All of a robot's electric plugs meet at one panel on the back of its cast-iron base.

Datum: the panel's centre, seen from outside, mm.

- Casting: opening 230 wide × 110 high. M6 threads at (±128, ±68) and (0, ±68). A 2 mm rubber gasket lies between. Inside, a 10 mm² wire from the power socket's frame earths the casting.
- Three heavy sockets: flange 113 × 44, cut-out 82 × 35, four M4 screws on 103 × 32.
- One round socket: flange 27 square, body 19.6, four M3 screws on 20 × 20.
- Inside, a tray for a circuit board hangs from two M5 screws at (±70, −38), whose nuts go on before the panel is fitted.
- The sockets are fitted from outside, and no nuts can be reached behind them.
- Hand force on the plugs, up to 200 N.
- The panel must carry the protective earth and keep out spray.
- 1,200 a year.

With no room for nuts, the panel itself must hold the threads. At 4 mm thick it gives an M4 screw nearly six turns, and it stays flat enough between the M6 screws to press the gasket. Mild steel also makes a sound earth path. I laser-cut the outline and cut-outs, drill and tap the small holes in a jig, and paint the plate with its threads masked, so that the sockets' screws make contact. That alone does not earth the panel: these screws' heads lie on the sockets' paint, those of the M6 screws on the panel's own, and the gasket insulates. I therefore put toothed lock washers, DIN 6798 A M4, under the heads of the power socket's four screws. They cut through its paint and join the panel to its housing, into which the earthed frame is screwed. These four screws go in without threadlocker, which could insulate their threads; the washers' teeth lock them instead. With these washers, 0.5 mm thick, and the socket's 4 mm flange, an M4 × 8 screw still has five turns in the panel. A washer under an M6 head would not do: the rubber gasket creeps, and the contact would slacken with it.

The outline is 276 × 156 with 10 mm corners, which covers the casting's screws with 10 mm to the edge.

The opening decides the layout. Two heavy sockets stand side by side at (±57.5, 35), so their flanges clear each other by 2 mm and their bodies stay inside the opening. The third lies 45 mm below the left one. The round socket takes the space beside it, at (−40, −8) measured with left as positive. That leaves the strip below free for the two tray screws.

The part in OpenSCAD (millimetres):

```openscad
// Connector plate. Seen from outside, X runs to the left and Y down from the panel's centre; Z = 0 is the face on the gasket, and Z points outward.

$fn = 96;

M5_CLEARANCE = 5.5;
M6_CLEARANCE = 6.6;

BOX_MIDDLE = 100;
PANEL = [276, 156];
PANEL_THICK = 4;
COVER_RADIUS = 10;
HAN_CUT_OUT = [82, 35];
HAN_SCREWS = [103, 32];
HAN_TAP = 4;  // free of paint: the power socket's four screws, on toothed washers, earth the panel
TOOL_SOCKET_SCREWS = [20, 20];
TOOL_SOCKET_TAP = 3;

// A place on the panel, from its position across the box and its height in it.
function local(across, height) = [across, BOX_MIDDLE - height];

HAN_AT = [
    local(57.5, 135),   // Power
    local(-57.5, 135),  // Wrist power
    local(57.5, 90)     // Encoder
];
TOOL_SOCKET_AT = local(-40, 92);
TRAY_AT = local(0, 62);

PANEL_HOLES = concat(corners(256, 136), [[0, 68], [0, -68]]);
TRAY_HOLES = [[-70, 0], [70, 0]];

function corners(width, height) =
    [for (c = [[1, 1], [-1, 1], [-1, -1], [1, -1]]) [c.x * width / 2, c.y * height / 2]];

module rounded_rectangle(size, radius) {
    offset(r = radius)
        square([size.x - 2 * radius, size.y - 2 * radius], center = true);
}

module holes(points, d) {
    for (point = points)
        translate(point) circle(d = d);
}

module panel_outline() {
    difference() {
        rounded_rectangle(PANEL, COVER_RADIUS);

        for (at = HAN_AT)
            translate(at) {
                rounded_rectangle(HAN_CUT_OUT, 2);
                holes(corners(HAN_SCREWS.x, HAN_SCREWS.y), HAN_TAP);
            }

        translate(TOOL_SOCKET_AT) {
            circle(r = 10);
            holes(corners(TOOL_SOCKET_SCREWS.x, TOOL_SOCKET_SCREWS.y), TOOL_SOCKET_TAP);
        }

        holes(PANEL_HOLES, M6_CLEARANCE);
        translate(TRAY_AT) holes(TRAY_HOLES, M5_CLEARANCE);
    }
}

linear_extrude(height = PANEL_THICK) panel_outline();
```
